An air piston's 970 N has to reach three jaws, 120° apart, through this one part, which rises 7.15 mm to push them out and pulls them back on the way down. Heights count from the jaws' soles with the part at rest: each jaw has a T-groove 8.2 mm wide and 3 deep with a 4.4 mm mouth and lips 2.5 thick, its floor sloping 40° from the axis and meeting the sole at 17 mm radius; a 12 mm guide with a seal runs from 0.4 to 9 below, and a cover lies 14.97 above. The piston, with a 7 mm pilot bore and round its mouth a recess 9.4 mm in diameter and 0.8 deep for a 7 x 1 mm O-ring that seals it to the stem, seats 16.2 below and is clamped from underneath by an M5 bolt; the part goes in from above, through notches in the jaws, runs greased, and is made 600 times a year.

Hooks and rod both slide under load, so I make them in one piece of 16MnCr5: turned, the hooks milled, then case-hardened, ground and hard chromed. One piece also keeps the hooks true to the guide.

The head is 7.5 mm high. At the top of the stroke it stands at 14.65 mm, 0.3 below the cover. Its three arms reach 14 mm out and blend with 12 mm radii. Each carries a hook 7.8 mm wide and 2.94 thick on a 3.8 mm neck, which leaves 0.06 mm in the groove before chroming. Chamfers under the arms help them find the notches.

The stem is ground to 11.92 mm. A groove under the head lets the wheel run out, and a 20° taper at the lower end passes the seal without cutting it.

A 6.92 mm tip, 2.5 long, centres the piston. The M5 thread inside begins behind a 5.3 mm relief, so the bolt's head seats before its thread run-out binds.

CAD program (build123d, mm):

```python
"""Wedge."""

import math
from build123d import *

JAWS, FIRST_JAW_ANGLE = 3, 90
JAW_ANGLES = [FIRST_JAW_ANGLE + n * 360 / JAWS for n in range(JAWS)]
STROKE = 6
RAMP_ANGLE = 40  # from the axis: the wedge gains force by 1.19
EDGE = 0.3  # broken edges
LEAD_IN = 0.5
SEAL_LEAD_ANGLE = 20  # on the stem's shoulder
DRILL_POINT = 140
PITCH = {2.5: 0.45, 3: 0.5, 4: 0.7, 5: 0.8}  # ISO metric coarse
BODY_H = 37.5
SLOT_DEPTH = 15
ROD_D = 12
BOSS_Z = 13.5
CAP_T = 4
SPIGOT_H = 3.8
CAP_DISH_DEPTH = 3.3
GUIDE_PLAY = 0.05  # the slot's coat takes half of it; each jaw is ground to suit its slot
RAMP_R = 17  # where the groove's floor meets the sole
GROOVE_T = 3
WEDGE_D, WEDGE_H, WEDGE_FILLET = 28, 7.5, 12
HOOK_W, HOOK_NECK_W, HOOK_NECK_H = 7.8, 3.8, 3.2
HOOK_PLAY, STEM_PLAY = 0.06, 0.08  # ground; hard chrome and anodising leave 0.03 of each
STEM_LEAD = 0.8
STEM_RELIEF_W, STEM_RELIEF_D = 1, 11.4  # run-out for the grinding wheel
PILOT_D, PILOT_L, PILOT_LEAD = 7, 2.5, 0.3  # the stem's tip centres the piston, and is the inner wall of the stem seal's groove
STEM_THREAD_DEPTH, STEM_DRILL_DEPTH, STEM_MOUTH_D = 10.5, 12.5, 5.6
BOLT_RELIEF_D, BOLT_RELIEF_DEPTH = 5.3, 2.5  # clears the run-out of the ISO 10642 bolt's thread, so that its head seats
BOLT_M = 5
RAMP_SLOPE, RAMP_COS = math.tan(math.radians(RAMP_ANGLE)), math.cos(math.radians(RAMP_ANGLE))
PISTON_STROKE = round(STROKE / RAMP_SLOPE, 2)
SLOT_FLOOR_Z = BODY_H - SLOT_DEPTH
STEM_D, STEM_TIP_D = ROD_D - STEM_PLAY, PILOT_D - STEM_PLAY
SEAL_LEAD_SLOPE = math.tan(math.radians(SEAL_LEAD_ANGLE))
HOOK_TOP, HOOK_UNDER = -HOOK_PLAY / 2, HOOK_PLAY / 2 - GROOVE_T  # the flanks, from the floor of the jaw's groove
HOOK_ROOT = HOOK_UNDER - HOOK_NECK_H
LIP_R = RAMP_R - GROOVE_T / RAMP_COS  # where the groove's lips meet the sole
JAW_LEVEL = CAP_T + SLOT_FLOOR_Z + GUIDE_PLAY / 2
WEDGE_LEVEL = JAW_LEVEL
PISTON_LEVEL = CAP_T + SPIGOT_H - CAP_DISH_DEPTH
PISTON_DISH_Z = CAP_T + BOSS_Z - PISTON_STROKE - PISTON_LEVEL  # meets the rod boss after one stroke
STEM_L = WEDGE_LEVEL - PISTON_LEVEL - PISTON_DISH_Z  # to the shoulder


def polar(angle, r, side=0.0, z=0.0):
    """The point r out along the direction angle, side to the left of it, at height z."""
    return Vector(r, side, z).rotate(Axis.Z, angle)


def facing(angle, r, side=0.0, z=0.0):
    """An upright plane that looks outward along angle; its y is up."""
    return Plane(polar(angle, r, side, z), x_dir=polar(angle, 0, 1), z_dir=polar(angle, 1))


def ramp_section(angle):
    """The plane square to a ramp, through its foot; its y points out of the wedge."""
    return Plane(polar(angle, RAMP_R), x_dir=polar(angle, 0, 1), z_dir=polar(angle, RAMP_SLOPE, 0, -1))


def both_sides(half):
    """A closed outline from its right half."""
    return [*half, *((-x, y) for x, y in reversed(half))]


def drilled(d, depth, mouth_d=None, wider=None):
    """The room of a blind hole down from z = 0, with drill point, chamfer and a wider part (size, depth) that is tapped or reamed."""
    wide, wide_depth = wider or (d, None)
    outline = [(0, 0), ((mouth_d or wide) / 2, 0)]
    if mouth_d:
        outline.append((wide / 2, (wide - mouth_d) / 2))
    if wider:
        outline += [(wide / 2, -wide_depth), (d / 2, -wide_depth)]
    outline += [(d / 2, -depth), (0, -depth - d / 2 / math.tan(math.radians(DRILL_POINT / 2)))]
    with BuildPart(mode=Mode.PRIVATE) as hole:
        with BuildSketch(Plane.XZ):
            Polygon(*outline, align=None)
        revolve(axis=Axis.Z)
    return hole.part


def tapped(size, thread_depth, drill_depth, mouth_d):
    return drilled(size - PITCH[size], drill_depth, mouth_d, (size, thread_depth))


end = STEM_L + PILOT_L
bolt_hole = tapped(BOLT_M, STEM_THREAD_DEPTH, STEM_DRILL_DEPTH, None)
bolt_relief = drilled(BOLT_RELIEF_D, BOLT_RELIEF_DEPTH, STEM_MOUTH_D)
with BuildPart() as wedge:
    # Three-armed head
    with BuildSketch() as arms:
        with PolarLocations(0, JAWS, JAW_ANGLES[0]):
            Rectangle(WEDGE_D, HOOK_W, align=(Align.MIN, Align.CENTER))
        fillet(arms.vertices().sort_by_distance((0, 0, 0))[:JAWS], WEDGE_FILLET)
        Circle(WEDGE_D / 2, mode=Mode.INTERSECT)
    extrude(amount=WEDGE_H)

    # Lead-ins under the end and both sides of each arm
    chamfer(wedge.edges().group_by(Axis.Z)[0].filter_by(GeomType.CIRCLE).sort_by(SortBy.RADIUS)[-JAWS:], EDGE)
    with BuildSketch(*(facing(a, LIP_R - 1) for a in JAW_ANGLES)):
        with GridLocations(HOOK_W, 0, 2, 1):
            RegularPolygon(LEAD_IN, 4)
    extrude(amount=WEDGE_D / 2, mode=Mode.SUBTRACT)

    # A slanted T-hook on each arm
    for angle in JAW_ANGLES:
        with BuildSketch(ramp_section(angle)):
            with Locations((0, HOOK_ROOT)):
                Rectangle(WEDGE_D, WEDGE_D, align=(Align.CENTER, Align.MIN))
            Polygon(*both_sides([
                (HOOK_NECK_W / 2, HOOK_ROOT), (HOOK_NECK_W / 2, HOOK_UNDER), (HOOK_W / 2, HOOK_UNDER), (HOOK_W / 2, HOOK_TOP)]),
                align=None, mode=Mode.SUBTRACT)
        extrude(amount=WEDGE_D, both=True, mode=Mode.SUBTRACT)

    # Stem, which is the piston rod, and its tip
    with BuildSketch(Plane.XZ):
        Polygon(
            (0, -end), (STEM_TIP_D / 2 - PILOT_LEAD, -end), (STEM_TIP_D / 2, PILOT_LEAD - end), (STEM_TIP_D / 2, -STEM_L),
            (STEM_D / 2 - STEM_LEAD * SEAL_LEAD_SLOPE, -STEM_L), (STEM_D / 2, STEM_LEAD - STEM_L), (STEM_D / 2, -STEM_RELIEF_W),
            (STEM_RELIEF_D / 2, -STEM_RELIEF_W), (STEM_RELIEF_D / 2, 0), (0, 0), align=None)
    revolve(axis=Axis.Z)
    with Locations(Plane((0, 0, -end), z_dir=(0, 0, -1))):
        add(bolt_hole, mode=Mode.SUBTRACT)
        add(bolt_relief, mode=Mode.SUBTRACT)

result = wedge.part
```
